Small machine frames need a straight bar, 20 x 20 mm and 200 mm long, that takes fasteners anywhere along all four sides; we use 50,000 a year, indoors and dry, and each must stay under 100 g and cost about €1. Measured from the bar's axis, each side's fastening line is at the middle of a face 10 mm out. There a hammer nut 5.8 mm wide and 10 mm long drops in, turns a quarter and pulls outward with up to 800 N, sometimes with nothing clamped over it. The same place must also hold the domed head of an M6 screw, 10.5 mm across and 3.3 mm high, with its shank pointing outward. That screw forms its own thread on the axis of another such bar's end, in a 5.5 mm hole at least 16 mm deep, and pulls the end tight, so both ends must be square within 0.5 degrees.

Four nut slots and an axial hole, all constant along the bar, suit one extrusion in 6063-T6, sawn square. Milling them would waste more than half of a solid bar.

Each slot has a 6.2 mm mouth, 0.2 mm clear each side of the nut. Under the lips it is 12 mm wide and 4 mm deep, so the screw head seats clear of the 0.4 mm root radii. Its socket faces the core, though, where a closed bar would let no key reach it. So at each such joint the frame's builder drills a 6 mm hole through the core, from the slot opposite, before the frame is put together; the vee in the slot's floor centres the drill, and the screw's 4 mm key, 4.6 mm across its corners, passes freely. Joints can fall anywhere along the bar, so it is supplied without these holes. Where the bar's own end takes a screw too, the hole's centre stays at least 19 mm from that end, clear of the 16 mm of thread. The lips are 1.5 mm thick. At 400 N each they yield a little at the root if nothing is clamped over them, so that case needs a pull test.

The wide slots leave room for connecting walls only on the diagonals, where 1.5 mm webs join a 9 mm square core to solid 4 mm corners. The bore has four lands on a 5.5 mm circle for the thread. Four notches reach 3.5 mm from the axis, past the thread's 3 mm crest, and take displaced metal. The hollow core keeps the bar at about 88 g; a solid one would pass 100 g.

The part in CadQuery (millimetres):

```python
"""Profile. Extruded along +Y from the near end, and sawn square at both ends."""

import cadquery as cq
from math import asin, cos, dist, radians, sin, sqrt

SIZE = 20
LENGTH = 200
CORNER_R = 1.5
WEB = 1.5  # diagonal walls from the core to the corners
MOUTH = 6.2  # a nominal 6, for the slot 6 nuts of 20 mm profiles
LIP = 1.5
DEPTH = 5.5
CHAMBER = 12  # width under the lips, which the screw's head needs
REBATE = 0.5  # step along the outer edge of each lip
GROOVE_W = 1.6  # vee in the floor, which centres the drill for a joint's 6 mm key hole
GROOVE_D = 0.5
BORE = 5.5
NOTCH_W = 2
NOTCH_CIRCLE = 7
WEB_R = 1  # where a web meets its corner
BLEND_R = 0.4
EDGE_R = 0.2  # on the rebates
FACE = SIZE / 2
FLOOR = FACE - DEPTH
WEB_RISE = WEB / sqrt(2)  # a web's flank lies this far above the diagonal
HALF_SLOT = [
    (0, FLOOR - GROOVE_D, BLEND_R),
    (GROOVE_W / 2, FLOOR, BLEND_R),
    (FLOOR - WEB_RISE, FLOOR, BLEND_R),
    (CHAMBER / 2, CHAMBER / 2 + WEB_RISE, WEB_R),
    (CHAMBER / 2, FACE - LIP, BLEND_R),
    (MOUTH / 2, FACE - LIP, BLEND_R),
    (MOUTH / 2, FACE - REBATE, EDGE_R),
    (MOUTH / 2 + REBATE, FACE - REBATE, EDGE_R),
    (MOUTH / 2 + REBATE, FACE, EDGE_R),
]


def corners_like(body, x, y):
    """The corner at (x, y) and its twins in both halves of all four slots."""

    def matches(edge):
        c = edge.Center()
        return dist(sorted((abs(c.x), abs(c.z))), (x, y)) < 0.001

    return body.edges("|Y").filter(matches)


def polar(radius, angle):
    return (radius * cos(angle), radius * sin(angle))


def make_slot():
    right = [(x, y) for x, y, _ in HALF_SLOT]
    left = [(-x, y) for x, y in reversed(right[1:])]
    return cq.Workplane("XZ").polyline(right + left).close().extrude(-LENGTH)


def make_bore():
    """The bore with its four diagonal notches."""
    inner, outer = BORE / 2, NOTCH_CIRCLE / 2
    a_in = asin(NOTCH_W / 2 / inner)  # half the angle that a notch takes up
    a_out = asin(NOTCH_W / 2 / outer)
    bore = cq.Workplane("XZ").moveTo(*polar(inner, radians(45) - a_in))
    for degrees in (45, 135, 225, 315):
        a = radians(degrees)
        bore = (
            bore.lineTo(*polar(outer, a - a_out))
            .threePointArc(polar(outer, a), polar(outer, a + a_out))
            .lineTo(*polar(inner, a + a_in))
            .threePointArc(
                polar(inner, a + radians(45)), polar(inner, a + radians(90) - a_in)
            )
        )
    return bore.close().extrude(-LENGTH).edges("|Y").fillet(BLEND_R)


profile = (
    cq.Workplane("XZ").rect(SIZE, SIZE).extrude(-LENGTH).edges("|Y").fillet(CORNER_R)
)

slot = make_slot()
for angle in (0, 90, 180, 270):
    profile = profile.cut(slot.rotate((0, 0, 0), (0, 1, 0), angle))

for x, y, radius in HALF_SLOT:
    profile = corners_like(profile, x, y).fillet(radius)

result = profile.cut(make_bore())
```
